One upright side of a rack shuttle's frame, holding four shaft bearings. Seen from outside: x runs right from mid-length, z up from the running ledge, in mm.

- Bearing housings: Ø88 spigots at x ±166.7 and ±266, z 50; four M8 each, at ±36.8 both ways.
- Deck guides: M8 at x ±58 and ±102, z 81.
- Cross bars: M8 at x ±166.7, z −31.7; Ø5 dowels 10.5 to their right.
- End frames: M8 bolts at x ±352, z −16 and 15. Roller brackets: M8 at z 46.
- M12 sensor: x 0, z 60.
- Chain shoe: two M8 at x ±10, adjustable over z −9 to 41.
- Load: up to 8.9 kN up at an outer bearing, 4.3 kN down at an inner one.
- Room: x ±376.1, z −46.9 to 104; only to z 90 beyond x ±355.
- 300 a year, one design for both sides.

The bearings must stay in line, so all four bores belong in one flat plate. I laser-cut it from 9.53 mm S355, then cut bores, dowel holes and threads in a single set-up. It is zinc-plated.

The wheel and lift loads act 99 mm apart, which bends the plate with up to 8.9 kN × 99 mm = 880 N m. The weakest section runs through an inner bore and the cross bar's hole below it. There 8 mm of steel remains above the bore and 52 below, less the 9 mm hole. Bending stress is about 93 MPa.

The plate is 148 mm high. Its top corners step down to z 89.1, to pass under the end panels' flanges. Its ends reach x ±376.1, so they back up the panels. Two upright slots let the chain shoe rise 50 mm. The hole pattern suits either side when the plate is turned round.

The model, in FreeCAD:

```python
"""Side plate, drawn with y up from the running ledge (the brief's z), its inner face on z = 0 and z outward.

Its ends stand against the end panels, behind the buffers that meet the lane's end stops.
"""

import math

import FreeCAD as App
import Part
from FreeCAD import Vector

SIDES = ENDS = (-1, 1)
CLEAR = {3: 3.4, 4: 4.5, 5: 5.5, 6: 6.6, 8: 9, 10: 11}
THIN = 1.9
FRAME_T = 4.76
SIDE_T = 9.53
BELLY_Z = -46
SIDE_TOP = 102
FLOOR_Z = BELLY_Z + FRAME_T
BAR_H = 19.05
BAR_Z = FLOOR_Z + BAR_H / 2
LOW_SCREW_Z = -16
DOWEL_D = 5
DOWEL_AT = 10.5
DOWEL_SLIP = DOWEL_D + 0.03
SHAFT_Z = 50
AXLE_Y = 266
SPIGOT_D = 88
HOUSING_PCD = 104
CHAIN_10B = (15.875, 10.16, 9.65, 14.7, 16.6, 9.1)
LIFT_Y = 21 * CHAIN_10B[0] / 2
SHAFT_YS = (-AXLE_Y, -LIFT_Y, LIFT_Y, AXLE_Y)
SHOE_Z = -9
SHOE_SCREW = 10
SHOE_RISE = 50
GUIDE_Y = 80
BLOCK_H = 38.1
BLOCK_Z = 62
BLOCK_SCREW = 22
PANEL_Y, PANEL_TOP, PANEL_LIP = 378, 92, 23
BACK_Y = PANEL_Y - THIN
CORNER_Y = 352
CORNER_SCREW_Z = (15, 46)
FRAME_BOLT_Z = (LOW_SCREW_Z, CORNER_SCREW_Z[0])  # bolts through side plate and end frame; the upper one holds the roller bracket too
RAIL_SENSOR = (456, 60)


def ring_of(pcd):
    """Four points on a bolt circle, at 45 degrees."""
    return grid(pcd / math.sqrt(2), pcd / math.sqrt(2))


def grid(w, h, x=0, y=0):
    return [(x + i * w / 2, y + j * h / 2) for i in SIDES for j in SIDES]


def upright_slot(x, y, rise, width):
    """Slot cutter through the plate, centred on (x, y), with its end centres rise apart along y."""
    r = width / 2
    low, high = y - rise / 2, y + rise / 2
    edges = [
        Part.LineSegment(Vector(x + r, low, 0), Vector(x + r, high, 0)).toShape(),
        Part.Arc(Vector(x + r, high, 0), Vector(x, high + r, 0), Vector(x - r, high, 0)).toShape(),
        Part.LineSegment(Vector(x - r, high, 0), Vector(x - r, low, 0)).toShape(),
        Part.Arc(Vector(x - r, low, 0), Vector(x, low - r, 0), Vector(x + r, low, 0)).toShape(),
    ]
    return Part.Face(Part.Wire(edges)).extrude(Vector(0, 0, SIDE_T))


step_y, step_z = PANEL_Y - PANEL_LIP - 2, PANEL_TOP - THIN - 1  # room for the panel's top flange
half = [(BACK_Y, BELLY_Z), (BACK_Y, step_z), (step_y, step_z), (step_y, SIDE_TOP)]
outline = [Vector(y, z, 0) for y, z in half] + [Vector(-y, z, 0) for y, z in reversed(half)]
plate = Part.Face(Part.makePolygon(outline + outline[:1])).extrude(Vector(0, 0, SIDE_T))
plate = plate.makeFillet(3, [e for e in plate.Edges if e.BoundBox.ZLength > SIDE_T / 2])

cutters = []
for d, places in (
    (SPIGOT_D, [(y, SHAFT_Z) for y in SHAFT_YS]),
    (8, [(y + u, SHAFT_Z + v) for y in SHAFT_YS for u, v in ring_of(HOUSING_PCD)]),
    (8, [(e * GUIDE_Y + s * BLOCK_SCREW, BLOCK_Z + BLOCK_H / 2) for e in ENDS for s in SIDES]),
    (CLEAR[8], [(e * LIFT_Y, BAR_Z) for e in ENDS]),
    (DOWEL_SLIP, [(e * LIFT_Y + DOWEL_AT, BAR_Z) for e in ENDS]),
    (CLEAR[8], [(e * CORNER_Y, z) for e in ENDS for z in FRAME_BOLT_Z]),
    (8, [(e * CORNER_Y, CORNER_SCREW_Z[1]) for e in ENDS]),
    (12, [(0, RAIL_SENSOR[1])]),
):
    for y, z in places:
        cutters.append(Part.makeCylinder(d / 2, SIDE_T, Vector(y, z, 0)))
for e in ENDS:
    cutters.append(upright_slot(e * SHOE_SCREW, SHOE_Z + SHOE_RISE / 2, SHOE_RISE, CLEAR[8]))

result = plate.cut(cutters)
Part.show(result)
```
